- Joins a robot's forearm roll to its wrist bend.
- Datum: the roll axis is z. The bend axis runs along y at z = 260.
- Roll joint below: its fixed housing ends at z = 177, with a still nose 82 across up to z = 190. The turning hub is 48 across, with its end and a thin shim at z = 192.65; eight M3 on a 24 circle and two 3 mm dowels come up from it.
- Bend housing: 95 across, rear face at y = 45, eight M3 threads and two dowels on an 87 circle. The drive's tail stands 12 further out, and plugs reach it at radius 35.
- Two 4.2 mm cables come up the roll axis and must reach that tail.
- The tool head swings down to z = 200 at x = ±44, and 197.5 at x = ±50.
- Peak torque 82 N m about either axis.
- Glaze mist. 30 a year.

A bracket on one side leaves the tool head free to swing. I mill it from one block of 6061-T6, so that both seats are cut true to each other.

The foot starts at z = 178, 1 mm above the still housing. Its top is at 197, just under the head's path. An 84 mm pocket for the nose leaves only 6 mm of foot above it, too little for the hub's threads. So a pad 52 across rises to 207 in the middle, still 5.5 below the bend housing.

The cheek is 19.5 thick, from y = 45 to 64.5, which covers the drive's tail. A 78 mm opening gives access to the plugs, and a lid can close it.

The cables run through a 4.6 mm slot between two hub screws, then through a 10 mm duct and up a groove in the cheek. Blind windows in the cheek's edges save 2 × 12 × 37 × 22 mm³, about 53 g, and let no mist in.

The 14 mm cable bore stops at z = 204, level with the slot's roof, which leaves 3 mm of metal over it. If it ran on through the pad's top, mist would fall into the hollow roll joint.

The slot still lets mist in: it is open below as far as y = 48, into the 1 mm gap over the still housing, and leads to the same bore. Before the hub goes on, a 3 mm plate must be glued into the slot from below, from the hub's rim to the slot's end, with its underside at z = 191, 1 mm clear of the nose. Its top is then at 194. The two cables, one above the other, take 2 × 4.2 = 8.4 mm under the roof and reach down to 195.6, so they pass over it. The model below still lacks this plate.

The part in build123d (millimetres):

```python
"""Wrist bracket. z = 0 lies at the elbow's axis, J3; J4 is the roll axis and J5 the bend axis."""

import math
from types import SimpleNamespace
from build123d import *

FOREARM = 260  # J3 to J5
SHIM = 0.15  # diamond-coated friction shims lie between all faces that pass on a flexspline's torque
LEAD = 0.5  # lead-in chamfer
SEAM = 1  # gap between two links
PITCH = {2: 0.4, 2.5: 0.45, 3: 0.5, 4: 0.7, 5: 0.8, 6: 1}
CLEAR = {2: 2.4, 2.5: 2.9, 3: 3.4, 4: 4.5, 5: 5.5, 6: 6.6}
CBORE = {3: 6, 4: 8}
DOWEL = 3
DOWEL_L = 10
PIN_FIT = 0.02  # a pin's hole is this much smaller where it is pressed in, and larger where it slides
DOWEL_SLIP = DOWEL + PIN_FIT
JOURNAL = 17
BALL_B = 5
SHAFT_SEAL = (JOURNAL, 23, 3)
ORING_ROOM = 0.8
DISC_T = 3
RING_PILOT = 1.3  # the hub's spigot and pins reach this far into the boss ring
END_PLATE_T = 5.5
REAR_BOSS_H = 3
BRAKE_L = 13
MAGNET_T = 5
MAGNET_SET = 3
SENSOR_H = 0.9
SENSOR_GAP = 0.4
BOARD_T = 1.6
SPACER_L = 7
LINK_BOLTS = 8
HALF_STEP = 180 / LINK_BOLTS


def drive_sizes(**given):
    """One size of drive. z = 0 is the output bearing's front face, and the motor lies below it."""
    s = SimpleNamespace(**given)
    s.overhang = (s.motor_l - s.stack) / 2
    s.boss_t = round(0.084 * s.teeth_d, 1)
    s.z_boss = -s.bearing_b - DISC_T
    s.z_pin = s.z_boss - s.boss_t - RING_PILOT
    s.z_seat = s.z_boss - s.cup_l
    s.relief = (s.z_seat + s.spline_screw - s.spline_w + 4 * PITCH[s.spline_m] + 2.5, -s.bearing_b - 3)  # undercut that lightens a housing
    s.z_case = s.z_seat - s.spline_w
    s.z_seal = s.z_case - ORING_ROOM
    s.z_ball = s.z_seal - SHAFT_SEAL[2]
    s.z_wall = s.z_ball - BALL_B
    s.z_stack = s.z_wall - 1 - s.overhang
    s.z_plate = s.z_stack - s.stack - s.overhang - 1
    s.z_rear = s.z_plate + REAR_BOSS_H
    s.z_brake = s.z_plate - END_PLATE_T
    s.z_hub = s.z_brake - LEAD
    s.z_back = s.z_brake - BRAKE_L
    s.z_board = s.z_back - SPACER_L
    s.z_end = s.z_board + SENSOR_H + SENSOR_GAP
    s.z_magnet = s.z_board - BOARD_T - SENSOR_H - SENSOR_GAP
    s.z_tube = s.z_magnet - MAGNET_T
    s.z_access = s.z_magnet - MAGNET_SET
    s.earth_r = s.case_pcd / 2 - 2
    return s


MEDIUM = drive_sizes(  # J3 to J5, strain wave size 20
    name="Medium", bearing_d=40, bearing_od=65, bearing_b=10, rollers_d=52, roller=3.8, cup_room=54,
    spline_d=70, spline_w=7.5, spline_pcd=62, spline_m=3, spline_screw=12, teeth_d=50.8, cup_l=21.3,
    boss_d=32, boss_bore=16, boss_pcd=24, boss_m=3, boss_screw=35, ring_t=1.5, oring=52,
    motor_d=60, stack=10, motor_l=19, gap_d=43, rotor_bore=33, rim=1.8, case_d=81, case_pcd=75, case_screw=45, plug_r=35,
    hub_d=48, hub_h=7.5, hub_top=7.5, tube_top=3.5, seal_od=56, cap_d=82, cap_h=5, cap_pcd=73, cap_bolts=8, cap_m=3, cap_screw=10)
NOSE, NOSE_ROOM, ROOM_Z = 8, 84, 6  # a wrist housing's nose stands in a pocket of the next link
LINK_SEAT = MEDIUM.hub_h + SHIM
CABLE_BORE, CABLE_SLOT, CABLE_WAY, WAY_START, CABLE_WAY_Z = 14, 4.6, 12, 26, 19  # cable slots, which run on above the pocket
REAR_PCD, BOARD_ROOM = 87, 78  # screws and room behind a wrist housing
FOREARM_Z = 92
HOUSING_L = 85
FOREARM_D = 100
WRIST_D = 95
WRIST_FOOT, PAD_D, PAD_H, BLEND, MILL_R = 197, 52, 10, 4, 10.5  # the foot lets J5 overrun its limits by 3 degrees
WRIST_CHEEK, WRIST_CHEEK_OUT, WRIST_HEEL = 45, 64.5, 14
WINDOW_Y, WINDOW_Z = (48.5, 60.5), (191, 228)
WINDOW_DEPTH = 22  # the windows are blind
WAY_END, DUCT_D, DUCT_Z = 42, 10, 200  # the cable way in the foot leads through a duct to a pocket under the lid
WRIST_LID_PCD = 86
UP = (Align.CENTER, Align.CENTER, Align.MIN)
DOWN = (Align.CENTER, Align.CENTER, Align.MAX)


def at_y(y):
    """A plane across Y, drawn as (x, z); it faces -y."""
    return Plane.XZ.offset(-y)


def facing_y(y):
    """A plane across Y that faces +y, drawn as (x, -z)."""
    return Plane((0, y, 0), x_dir=(1, 0, 0), z_dir=(0, 1, 0))


def under(z):
    return Plane((0, 0, z), x_dir=(1, 0, 0), z_dir=(0, 0, -1))


def bore(d, depth):
    """A hole into the face at the current locations."""
    Cylinder(d / 2, depth, align=DOWN, mode=Mode.SUBTRACT)


def tapped(m, screw_in):
    """A blind thread for a screw that enters so far, with room for the tap's lead."""
    bore(m, screw_in + 2 * PITCH[m])
    bore(m - PITCH[m], screw_in + 4 * PITCH[m])


def cheek_outline(plane, d, z_axis, width, z_shoulder, z_end):
    """A bracket's cheek: round about its axis, running out tangentially to the foot's width."""
    way = math.copysign(1, z_shoulder - z_axis)
    far = Vector(width / 2, abs(z_shoulder - z_axis))
    turn = math.atan2(far.Y, far.X) - math.acos(d / 2 / far.length)
    x, z = d / 2 * math.cos(turn), z_axis + way * d / 2 * math.sin(turn)
    with BuildSketch(plane) as sketch:
        with BuildLine():
            Polyline((x, z), (width / 2, z_shoulder), (width / 2, z_end), (-width / 2, z_end), (-width / 2, z_shoulder), (-x, z))
            ThreePointArc((-x, z), (0, z_axis - way * d / 2), (x, z))
        make_face()
    return sketch.sketch


def d_shape(plane, d, reach, turn=0):
    """Half round about the origin, and square at the end that lies reach away along +x before turning."""
    with BuildSketch(plane) as sketch:
        with Locations(Rot(0, 0, turn)):
            Circle(d / 2)
            Rectangle(reach, d, align=(Align.MIN, Align.CENTER))
    return sketch.sketch


def slot(plane, start, end, width):
    a, b = Vector(*start), Vector(*end)
    with BuildSketch(plane) as sketch:
        SlotCenterPoint((a + b) / 2, b, width)
    return sketch.sketch


def output_seat(frame, rim, thick):
    """What a bracket offers to a medium drive's hub; frame is the drive's, rim and thick are along its z."""
    with Locations(frame):
        with Locations((0, 0, ROOM_Z)):
            bore(NOSE_ROOM, ROOM_Z - rim)
        with Locations((0, 0, LINK_SEAT)):
            bore(MEDIUM.hub_d, LINK_SEAT)
        with Locations((0, 0, ROOM_Z)):
            Cone(MEDIUM.hub_d / 2 + LEAD, MEDIUM.hub_d / 2, LEAD, align=UP, mode=Mode.SUBTRACT)
        with Locations((0, 0, CABLE_WAY_Z)):  # the cable bore ends at the slot's roof, so that no mist falls in from above
            bore(CABLE_BORE, CABLE_WAY_Z)
        with Locations((0, 0, thick)):
            with PolarLocations(MEDIUM.boss_pcd / 2, LINK_BOLTS, HALF_STEP):
                bore(MEDIUM.boss_m, thick)
        with Locations(under(LINK_SEAT)):
            with PolarLocations(MEDIUM.boss_pcd / 2, 2):
                bore(DOWEL_SLIP, DOWEL_L / 2 + 1)


J4_Z = FOREARM_Z + HOUSING_L + NOSE
WRIST_UNDER = FOREARM_Z + HOUSING_L + SEAM
WRIST_GRIP = 14  # under the heads of the wrist housing's screws

top = WRIST_FOOT + PAD_H
with BuildPart() as part:
    extrude(cheek_outline(at_y(WRIST_CHEEK_OUT), WRIST_D, FOREARM, FOREARM_D, top, WRIST_UNDER), WRIST_CHEEK_OUT - WRIST_CHEEK)
    extrude(d_shape(Plane.XY.offset(WRIST_UNDER), FOREARM_D, WRIST_CHEEK_OUT, 90), top - WRIST_UNDER)
    fillet(part.edges().filter_by(Axis.X).group_by(Axis.Z)[0].sort_by(Axis.Y)[-1], WRIST_HEEL)
    with BuildPart(mode=Mode.SUBTRACT) as floor:  # the foot's top, round a pad that runs into the cheek
        with BuildSketch(Plane.XY.offset(WRIST_FOOT)):
            with Locations((0, WRIST_CHEEK)):
                Rectangle(FOREARM_D + 30, FOREARM_D + 20, align=(Align.CENTER, Align.MAX))
            add(d_shape(Plane.XY, PAD_D, WRIST_CHEEK, 90), mode=Mode.SUBTRACT)
            fillet(vertices().group_by(Axis.Y)[-1].sort_by(Axis.X)[1:3], MILL_R)
        extrude(amount=PAD_H)
        fillet(floor.edges().group_by(Axis.Z)[0], BLEND)
    output_seat(Pos(0, 0, J4_Z), WRIST_UNDER - J4_Z, top - J4_Z)
    way = Plane.XY.offset(J4_Z + CABLE_WAY_Z)
    extrude(slot(way, (0, 0), (0, WAY_START), CABLE_SLOT), -CABLE_WAY_Z - NOSE, mode=Mode.SUBTRACT)
    extrude(slot(way, (0, WAY_START), (0, WAY_END), CABLE_WAY), -CABLE_WAY_Z - NOSE, mode=Mode.SUBTRACT)
    extrude(slot(at_y(WRIST_CHEEK_OUT), (0, DUCT_Z), (0, FOREARM), CABLE_WAY), WRIST_CHEEK_OUT - WINDOW_Y[0], mode=Mode.SUBTRACT)
    for side in (-1, 1):
        with BuildSketch(Plane.YZ.offset(side * FOREARM_D / 2)):  # a window in each edge of the cheek
            with Locations((sum(WINDOW_Y) / 2, sum(WINDOW_Z) / 2)):
                RectangleRounded(WINDOW_Y[1] - WINDOW_Y[0], WINDOW_Z[1] - WINDOW_Z[0], 3)
        extrude(amount=-side * WINDOW_DEPTH, mode=Mode.SUBTRACT)
    with Locations(facing_y(WRIST_CHEEK_OUT)):
        with Locations((0, -DUCT_Z)):  # silicone stops it round the cables
            bore(DUCT_D, WRIST_CHEEK_OUT - WAY_END)
        with Locations((0, -FOREARM)):
            thick = WRIST_CHEEK_OUT - WRIST_CHEEK
            bore(BOARD_ROOM, thick)
            with PolarLocations(REAR_PCD / 2, LINK_BOLTS, HALF_STEP):
                bore(CLEAR[3], thick)
                bore(CBORE[3], thick - WRIST_GRIP)
            with PolarLocations(REAR_PCD / 2, 2):
                bore(DOWEL_SLIP, thick)
            with PolarLocations(WRIST_LID_PCD / 2, 4, 45):
                tapped(3, 4)

result = part.part
```
